The steered front wheel of our sweeper runs in a fork under an upright pin. I need the bridge that joins the fork's two legs to that pin, 150 a year.

Measure from the pin's axis and the ground. The wheel is 300 in diameter and 90 wide, centred under the pin. The legs are steel plates, 110 long fore and aft, with inner faces 85 to each side. The pin is 40 in diameter, with a shoulder facing down at a height of 326. A 20 mm post stands 85 behind the axis and ends the steering travel; it gets hit with 1.4 kN, some 54 above your top face. The ground pushes up with 2.8 kN and sideways with 1.4 kN at once, and a hard bump doubles both.

Bending decides the thickness. The side load acts about 318 below the plate, which gives 445 N m, half to each side. The upward load adds 1.4 kN × 85 mm = 119 N m on one side and takes as much off the other, so the worse half carries about 341 N m. Across the pin's hole, 69.7 mm of width remains, the tail not counted.

At 15 mm thick that section sees 130 MPa, and 261 over a bump, which just yields the surface of S235. The whole section gives way only at 235 MPa × 69.7 mm × (15 mm)² / 4 = 921 N m, against 682 over that bump, so the plate holds. At 10 mm it would yield without one. With its top at 326, the plate's underside is at 311, so the tyre keeps 11 mm.

It is one flat laser-cut piece, 170 × 110 without its tail and 170 × 165 with it, so its side edges meet the legs squarely for welding. A tapered tail reaches 110 behind the axis and leaves about 15 mm of metal beyond the post's hole. Both holes are 0.3 larger than the pin and post, which lets them be set upright in a jig before welding.

CAD program (CadQuery, mm):

```python
"""Fork crown."""

import cadquery as cq

FORK_HALF = 85
FORK_W = 110
CROWN_T = 15
FORK_TOP = 326
STOP_R = 85
STOP_POST_D = 20
KINGPIN_D = 40

y = FORK_W / 2
crown = (
    cq.Workplane("XY", origin=(0, 0, FORK_TOP - CROWN_T))
    .polyline([
        (-FORK_HALF, -y), (FORK_HALF, -y), (FORK_HALF, y), (36, y),
        (22, STOP_R + 25), (-22, STOP_R + 25),  # the tail carries the stop post
        (-36, y), (-FORK_HALF, y),
    ])
    .close()
    .extrude(CROWN_T)
)
crown = crown.edges("|Z").edges(
    cq.selectors.BoxSelector((-37, y - 1, FORK_TOP - CROWN_T), (37, y + 1, FORK_TOP))
).fillet(10)
crown = crown.edges("|Z").edges(">Y").fillet(14)

crown = (
    crown
    .faces(">Z").workplane(origin=(0, 0, FORK_TOP))
    .hole(KINGPIN_D + 0.3)
    .faces(">Z").workplane(origin=(0, STOP_R, FORK_TOP))
    .hole(STOP_POST_D + 0.3)
)

result = crown
```
